- Covers the rear end of a camera stand's boom, and is what the hand holds to slide the boom.
- Boom: painted steel tube, 16 mm outside, with a sawn end.
- The boom slides through a clamp. At the farthest it needs to reach forward, 41 mm of tube remains behind the clamp's edge.
- Just beyond that, this part must meet the edge and end the travel. On one side the edge begins right at the tube's surface.
- It is pushed, pulled and twisted by hand, and must not creep off.
- Dry rooms and daylight.
- One per stand, 2,000 a year.

A soft cap does all three jobs: cover, handle and stop. It is moulded in EPDM, which stands daylight well, in a two-part mould that parts behind the rounded rim.

The bore is 15.6 mm, 0.4 mm under the tube, so the rubber clings without glue. Its mouth opens to 16.6 mm over the first millimetre, so it starts easily over the sawn end. The bore is 40 mm deep, which uses nearly all of the 41 mm available and gives the longest hold.

Outside it measures 23 mm. The open end is thus a ring that stands 3.5 mm proud of the tube and runs against the clamp's edge. The closed end is 4 mm thick in the middle, and its outer edge is rounded to 5 mm for the palm, which leaves about 2.9 mm of rubber over the tube's sharp rim. The body tapers by 0.4 mm in radius toward that end, which helps it out of the mould.

The part in build123d (millimetres):

```python
"""Boom grip."""

from build123d import *

BOOM_D = 16
GRIP_D, GRIP_L, GRIP_END, GRIP_RIM = 23, 44, 4, 1


def revolved(profile):
    """The solid of a profile of (radius, z) points about Z; a third number rounds that corner."""
    with BuildPart() as solid:
        with BuildSketch(Plane.XZ) as section:
            Polygon(*[p[:2] for p in profile], align=None)
            for r, z, radius in (p for p in profile if len(p) > 2):
                fillet(section.vertices().sort_by_distance((r, z, 0))[0], radius)
        revolve(axis=Axis.Z)
    return solid.part


r, bore = GRIP_D / 2, BOOM_D / 2 - 0.2
with BuildPart() as grip:
    add(revolved([(bore + 0.5, 0), (r, 0, GRIP_RIM), (r - 0.4, GRIP_L, 5), (0, GRIP_L), (0, GRIP_L - GRIP_END), (bore, GRIP_L - GRIP_END), (bore, 1)]))

result = grip.part
```
